This part joins a drone's propeller to its shaft. Heights are from the top face of the shaft's upper bronze bush.

- Shaft: 1.5 across up to 3.6, then knurled at 1.4 across the crests up to its end at 8.1. From there it can rise 0.25, until the gear at its foot meets the lower bush.
- The part turns with the shaft and may rest on the bush.
- Propeller: its hub slides on from above and is 6.7 across outside at its lower end. Its inner web, 1.2 thick, rests on the part at 14.9. A customer must be able to swap it with a small cross-head screwdriver.
- Loads: 7.7 mN m of torque and 0.6 N of lift at full power, 4,850 rpm, plus crash knocks.
- Once fitted, the part stays on the shaft for good.
- 400,000 a year, four per drone.

Torque has to pass twice, from knurl to sleeve and from sleeve to propeller. The lower joint is a press fit: a 1.3 mm bore on the 1.4 mm knurl. Below it the bore opens to 1.52 mm, so it slides over the plain shaft and guides it. The sleeve is pressed until the shaft's end meets the bore's floor, which sets its height without a gauge and leaves 0.02 mm over the bush. With the shaft's rise of 0.25 mm, that makes 0.27 mm of end play.

The upper joint uses two flats, 3 mm apart on a 3.8 mm round, so the propeller's screw carries no torque. That 1.4 mm screw goes into a hole 5.3 mm deep in the top, with 1.5 mm of solid material between it and the shaft.

Acetal suits this: it springs back round the knurl, takes a formed thread and runs well on bronze. The outside tapers by 0.6° a side, so it leaves the mould and leads the propeller on.

The part in CadQuery (millimetres):

```python
"""Hub sleeve. The top face of the upper bush, from which the brief counts, lies at z = 24.1."""

import math
import cadquery as cq

DRAFT = math.tan(math.radians(0.6))
SMALL_SCREW = 1.4
PILOT = 0.8  # of the screw's diameter
NECK_TOP = 24
GEAR_HUB_Z = 2.2
SHAFT_D = 1.5
SHAFT_L = 30
SHAFT_SLIP = 0.02
TIP_KNURL = (1.4, 4.5)
BITE = 0.1  # of the tip's knurl in the sleeve, on the diameter
SLEEVE_Z, SLEEVE_TOP, SLEEVE_D, SLEEVE_FLATS = NECK_TOP + 0.12, 39, 3.8, 3
SLEEVE_FLOOR = GEAR_HUB_Z + SHAFT_L  # the sleeve is pressed home on the shaft's end, which sets the end play


def bore(mouth, floor, d, lead):
    """A hole with its lead-in."""
    lead_end = mouth + math.copysign(lead, floor - mouth)
    return (
        cq.Workplane("XZ")
        .polyline([(0, mouth), (d / 2 + lead, mouth), (d / 2, lead_end), (d / 2, floor), (0, floor)])
        .close()
        .revolve(360, (0, 0), (0, 1))
    )


def pilot(mouth, floor, screw):
    """A thread-forming screw's hole."""
    return bore(mouth, floor, PILOT * screw, 0.2)


def sleeve_form():
    """Round, with two flats that drive the propeller, so that its screw carries no torque."""
    height = SLEEVE_TOP - SLEEVE_Z
    spread = DRAFT * height
    flats = (
        cq.Workplane("XY", origin=(0, 0, SLEEVE_Z))
        .rect(8 + 2 * spread, SLEEVE_FLATS + 2 * spread)
        .workplane(offset=height)
        .rect(8, SLEEVE_FLATS)
        .loft(ruled=True)
    )
    return (
        cq.Workplane("XZ")
        .polyline([(0, SLEEVE_Z), (SLEEVE_D / 2 + spread, SLEEVE_Z), (SLEEVE_D / 2, SLEEVE_TOP), (0, SLEEVE_TOP)])
        .close()
        .revolve(360, (0, 0), (0, 1))
        .intersect(flats)
    )


tip_hole = (
    cq.Workplane("XY", origin=(0, 0, SLEEVE_Z))
    .circle((TIP_KNURL[0] - BITE) / 2)
    .extrude(SLEEVE_FLOOR - SLEEVE_Z)
)

result = (
    sleeve_form()
    .cut(bore(SLEEVE_Z, SLEEVE_FLOOR - TIP_KNURL[1] + 0.3, SHAFT_D + SHAFT_SLIP, 0.2))
    .cut(tip_hole)
    .cut(pilot(SLEEVE_TOP, SLEEVE_FLOOR + 1.5, SMALL_SCREW))
)
```
